Wanted: the fixed axle for one intermediate gear of a car servo, 30,000 a year.

It stands in a moulded nylon post. The socket there is 2.13 mm across and 2.85 mm deep; all heights are from its floor. The gear's bore reaches from 2.85 to 7.45. It is 2.02 mm, but only 2.01 up to 4.85, where the pinion is pressed into its wheel. It is dropped on from above and turns at up to 900 rpm in grease. A brass bush with a 2.00 mm bore then comes down over the axle's free end, from 7.6 to 9.1, where its socket is closed.

When the servo stalls, the teeth push the gear with 44 N at height 6.3 and with 14 N the opposite way at −0.15. The axle must stay put when the upper housing is lifted off for repair.

The axle has to stay in the post when the housing comes off, so its foot is held there and its top only slips into the bush. The foot is 2.4 mm long and knurled to a mean diameter of 2.15 mm, 0.02 over the socket. A chamfer at its end starts it straight.

Above the foot the pin is ground to 1.995 mm. That leaves 0.005 mm in the bush and, in the gear, about 0.015 where its bore is closed by the press fit and 0.025 above. The total of 8.9 mm ends 0.2 mm below the closed end of the bush's socket, so the housing can't press on it.

Even with no help from the bush, the foot's upper end sees 44 x 3.9 + 14 x 2.55 = 207 N mm, about 265 MPa in a 1.995 mm section. Hardened 100Cr6 carries that easily and gives the gear a hard running surface. The blank is headed from wire, knurled, hardened and ground.

The part in OpenSCAD (millimetres):

```openscad
// Outer pin.

$fn = 96;

DECK_TOP = 24.5;
ENTRY = 0.3;
BORE_D = 2;
SLIP = 0.005;
PIN_D = BORE_D - SLIP;
BUSH_L = 1.5;
BUSH_SEAT = 1.2;
WHEEL_1_T = 1.2;
PINION_1_L = 2.4;
WHEEL_3_T = 2.2;
PINION_3_L = 4.1;
END_FLOAT = 0.2;
GEAR_1_Z = DECK_TOP + BUSH_L - BUSH_SEAT;
GEAR_3_Z = GEAR_1_Z + WHEEL_1_T + PINION_1_L;
UPPER_BUSH_Z = GEAR_3_Z + PINION_3_L + WHEEL_3_T + END_FLOAT;
PIN_SEAT_Z = UPPER_BUSH_Z + BUSH_L;
DOME_TOP = 27.3;
// the outer pin's knurled foot, at the knurl's mean diameter
PIN_FOOT_D = 2.15;
PIN_FOOT_L = 2.4;
OUTER_PIN_L = PIN_SEAT_Z - END_FLOAT - DOME_TOP;

// A closed (radius, height) profile, to revolve.
module pin_half_section(d, length) {
    r = d / 2;
    polygon([
        [0, 0], [r - ENTRY, 0], [r, ENTRY],
        [r, length - ENTRY], [r - ENTRY, length], [0, length]
    ]);
}

module foot_half_section() {
    r = PIN_FOOT_D / 2;
    polygon([[0, 0], [r - 0.25, 0], [r, 0.25], [r, PIN_FOOT_L], [0, PIN_FOOT_L]]);
}

rotate_extrude()
    union() {
        pin_half_section(PIN_D, OUTER_PIN_L);
        foot_half_section();
    }
```
